Friction ring for the centrifugal clutch of a 5.6 kW petrol engine.

- It sits in a steel drum with a 68 mm bore, 14 mm deep and open at one end. The drum turns with it.
- Inside it run two hardened steel shoes, 63.2 mm across at rest and 12 mm wide, starting 1 mm inside the drum's open end.
- The shoes swing out 0.4 mm by 4,100 rpm, which is about where the clutch should take up. Their springs stand 0.9 mm of swing at most.
- The clutch passes 4.9 N m and can hold 16 N m at 11,000 rpm.
- It slips at every start, so it gets hot and wears. It should wear before the shoes do.
- Five a year, plus spares.

Phenolic laminate stands the heat of slipping and is softer than the hardened shoes, so the ring is what wears. It comes as tube, and a ring like this is a short turning job.

The bore is 64 mm. That leaves 0.4 mm to each shoe at rest, so the clutch is free at idle and takes up near 4,100 rpm. The springs' limit of 0.9 mm then leaves 0.5 mm of wear, after which about 1.5 mm of the 2 mm wall remains.

The outside is 67.95 mm, a slip fit in the drum with room for a film of glue. Holding 16 N m, the glue carries 16 / 0.034 = 470 N over 2,990 mm², only 0.16 MPa, and the spin presses the ring outward into the drum. At 14 mm long it fills the drum and covers the 12 mm shoes with 1 mm to spare at each end. It has no chamfers.

CAD program (CadQuery, mm):

```python
"""Clutch liner."""

import cadquery as cq

LINER_D = 64

result = cq.Workplane("XY").circle(67.95 / 2).circle(LINER_D / 2).extrude(14)
```
